The plain end of a linear actuator, 85 mm wide and 73 mm high, needs a closing plate that keeps dust from a bearing and covers the clamp of a steel sealing strip. With x from the centre plane and z from the machine's surface, it bolts to a flat block face with M4 threads at x ±28, z 33 and 55; on that face a 0.15 mm strip, 47 mm wide, comes down from the top edge at z 72.7 under a clamp bar 47 x 8 mm centred at z 66.5, whose screw heads stand 3.3 mm off the face. The plate carries no load but must not touch the machine, whose surface lies at z 0, and 2,000 are made a year.

The plate only covers, so its thickness follows from what it hides and from the screw heads. I mill it from 6061-T6 flat bar in two set-ups.

It is 6 mm thick. A pocket 3.8 mm deep and 53 mm wide clears the clamp's heads by 0.5 mm and leaves 2.2 mm of wall outside. The pocket stops at z 71.3, so a lip closes it from above. Over that lip a relief only 0.4 mm deep lets the strip pass without being pinched, and leaves little gap for dust.

Four countersunk M4 screws keep the outside flush.

The lower edge is at z 1. If it came down to z 0, a small error in height could lift the actuator off its own seat. The top corners are rounded at 1.5 mm.

The part in build123d (millimetres):

```python
"""End plate."""

import math
from build123d import *

BODY_W = 85
BODY_H = 73
BODY_R = 1.5
END_PLATE_T = 6
END_PLATE_Z = 1  # its lower edge stands clear of the machine, so that only the base seats there
CLEAR = {3: 3.4, 4: 4.5, 5: 5.5}
CSINK = {3: 6.8, 4: 9}  # for ISO 10642
BLOCK_FACE_SCREWS = [(x, z) for x in (-28, 28) for z in (33, 55)]
POCKET_W, POCKET_Z, POCKET_DEEP, POCKET_R, TAB_RELIEF = 53, 60.5, 3.8, 3, 0.4  # room for the far strip clamp
END_POCKET_TOP, TAB_RELIEF_TOP = BODY_H - 1.7, BODY_H + POCKET_R + 1
RIGHT = (1, 0, 0)
DRIVE = (0, 1, 0)
FAR = (0, -1, 0)


def facing(at, out):
    """A place on a face whose normal is out."""
    return Location(Plane(origin=at, x_dir=DRIVE if out[0] else RIGHT, z_dir=out))


def rounded_polygon(corners):
    """A sketch through corners (u, v, radius)."""
    with BuildSketch() as outline:
        Polygon(*[corner[:2] for corner in corners], align=None)
        for radius in sorted({r for _, _, r in corners if r}):
            spots = [(u, v) for u, v, r in corners if r == radius]
            fillet([p for p in outline.vertices() if any(math.dist((p.X, p.Y), spot) < 1e-4 for spot in spots)], radius)
    return outline.sketch


def mirrored(half):
    """The left half of an outline, from its right half."""
    return [(-u, v, r) for u, v, r in reversed(half)]


def end_plate_corners():
    half = [(BODY_W / 2, END_PLATE_Z, 0), (BODY_W / 2, BODY_H, BODY_R)]
    return half + mirrored(half)


with BuildPart() as plate:
    with BuildSketch(Plane.XZ):
        add(rounded_polygon(end_plate_corners()))
    extrude(amount=END_PLATE_T)
    for top, deep in ((END_POCKET_TOP, POCKET_DEEP), (TAB_RELIEF_TOP, TAB_RELIEF)):
        with BuildSketch(Plane.XZ):
            with Locations((0, (POCKET_Z + top) / 2)):
                RectangleRounded(POCKET_W, top - POCKET_Z, POCKET_R)
        extrude(amount=deep, mode=Mode.SUBTRACT)
    with Locations(*[facing((x, -END_PLATE_T, z), FAR) for x, z in BLOCK_FACE_SCREWS]):
        CounterSinkHole(CLEAR[4] / 2, CSINK[4] / 2, END_PLATE_T, 90)

result = plate.part
```
